- Cross member of the fork that holds a crawler's front idler. It passes the idler's push to the track tensioner behind it.
- Datum: the tensioner's axis, at the plate's rear face.
- Fork cheeks: 15 thick, inside faces 50.5 to each side, from 63 below the axis to 43 above.
- Tensioner block behind: round face 82 in diameter, with a 44 mm pocket and M10 threads 31 to each side.
- A rod, 20 in diameter, stands 7 past the datum along the axis. When the fork recoils by 20 it comes 27 past.
- The idler's rim is 37 ahead of the datum.
- Load: 19.6 kN in normal reverse, 35.3 kN at a kerb, half from each cheek.
- Mud; 400 a year.

Half the push arrives at each cheek while the block supports only the middle, so the piece works as a short beam. It also has to let the rod through.

I use S355 plate, 15 thick, laser-cut to 101 x 66 and welded between the cheeks. The kerb load arrives in the middle of each cheek, 58 from the axis, and bends the plate round the block's edge at about 40: 17.7 kN × 18 mm = 319 N m. At the middle, 66 less the 26 mm hole leaves 40 of width, or 1,500 mm³, and so 213 MPa. The front face stays 22 short of the idler.

The centre hole gives the rod 3 all round. Without it the plate could not even seat on the block, since the rod reaches 7 into it at rest and, in recoil, comes 12 out of its front. Two 11 mm holes, 62 apart and drilled in a jig, take M10 screws. They only keep fork and block together, since the working load presses the faces shut.

CAD program (OpenSCAD, mm):

```openscad
// Yoke back.

$fn = 96;

SIDES = [-1, 1];  // left, right
M10_CLEARANCE_D = 11;
YOKE_W = 131;
CHEEK_T = 15;
CHEEK_IN = YOKE_W / 2 - CHEEK_T;
YOKE_BACK_T = 15;
YOKE_BACK_H = 66;
YOKE_HOLE_D = 26;
YOKE_BOLTS = 62;

module back() {
    linear_extrude(YOKE_BACK_T)
        difference() {
            square([2 * CHEEK_IN, YOKE_BACK_H], center = true);
            circle(d = YOKE_HOLE_D);
            for (way = SIDES)
                translate([way * YOKE_BOLTS / 2, 0])
                    circle(d = M10_CLEARANCE_D);
        }
}

back();
```
